Where a robot joint turns, a loose plastic ring bridges the gap between the housing and the turning flange. That ring has a barrel of 112.3 mm diameter and, at its foot, a collar of 116 mm. The housing's mouth, with a 112.7 mm bore and 116 mm outside, faces the collar 5 mm above it. The part to be designed fills this space: it must keep dust and splashes out at the mouth and press the collar on the flange with roughly 10 N all round, without standing out beyond 118 mm. It does not turn itself. For service it is pulled out by hand and stretched by about a quarter over the neighbouring link. Grease may reach it. 12,000 are needed a year.

One piece has to be seal and spring at once, and stretch by a quarter, which calls for soft rubber. I mould it in NBR, which stands grease, at 50 Shore A.

A solid band filling the 5 mm space would be stiff: small errors in height would change its force greatly. So the section is a thin strip, 0.85 mm thick, bowed outward by 0.7 mm. Its free height is 5.6 mm. The housing squeezes it by 0.6 mm, and the bow bends rather than the rubber being crushed. I expect about 10 N, to be tested.

The foot's bore is 111.7 mm, so it sits on the 112.3 mm barrel with a slight stretch and stays there. The top leans out by 0.4 mm, so that it lands on the housing's mouth and not in its bore. As moulded, the bow reaches 115.2 mm; stretched on and squeezed, I expect about 117 mm, inside the 118 mm limit. The strip's ends are rounded.

CAD program (CadQuery, mm):

```python
"""Large flat ring."""

import math
import cadquery as cq

SLIDE_PLAY = 0.4
FLAT_T, FLAT_BOW, FLAT_LEAN, FLAT_SQUEEZE, FLAT_STRETCH = 0.85, 0.7, 0.4, 0.6, 0.6

slide_bore = 112.7
spanner_lane = 5  # for a standard open spanner, 7 across flats and 4 thick; the flat ring is as wide
slide_d = slide_bore - SLIDE_PLAY


def flat_ring_bow():
    """The middle line of its section, from the top of the slide ring's collar to the housing's mouth."""
    r = (slide_d - FLAT_STRETCH + FLAT_T) / 2
    foot = cq.Vector(r, FLAT_T / 2, 0)
    top = cq.Vector(r + FLAT_LEAN, spanner_lane + FLAT_SQUEEZE - FLAT_T / 2, 0)
    middle = (foot + top) * 0.5 + cq.Vector(FLAT_BOW, 0, 0)
    return foot, middle, top


foot, middle, top = flat_ring_bow()
centre = cq.Edge.makeThreePointArc(foot, middle, top).arcCenter()
bow_r = (foot - centre).Length
foot_angle = math.atan2(foot.y - centre.y, foot.x - centre.x)
top_angle = math.atan2(top.y - centre.y, top.x - centre.x)
mid_angle = (foot_angle + top_angle) / 2
half_t = FLAT_T / 2
inner_r, outer_r = bow_r - half_t, bow_r + half_t


def on_arc(radius, angle):
    return (centre.x + radius * math.cos(angle), centre.y + radius * math.sin(angle))


# the rounded ends of the section
foot_tip = (foot.x + half_t * math.sin(foot_angle), foot.y - half_t * math.cos(foot_angle))
top_tip = (top.x - half_t * math.sin(top_angle), top.y + half_t * math.cos(top_angle))

result = (
    cq.Workplane("XZ")
    .moveTo(*on_arc(outer_r, foot_angle))
    .threePointArc(on_arc(outer_r, mid_angle), on_arc(outer_r, top_angle))
    .threePointArc(top_tip, on_arc(inner_r, top_angle))
    .threePointArc(on_arc(inner_r, mid_angle), on_arc(inner_r, foot_angle))
    .threePointArc(foot_tip, on_arc(outer_r, foot_angle))
    .close()
    .revolve(360, (0, 0, 0), (0, 1, 0))
)
```
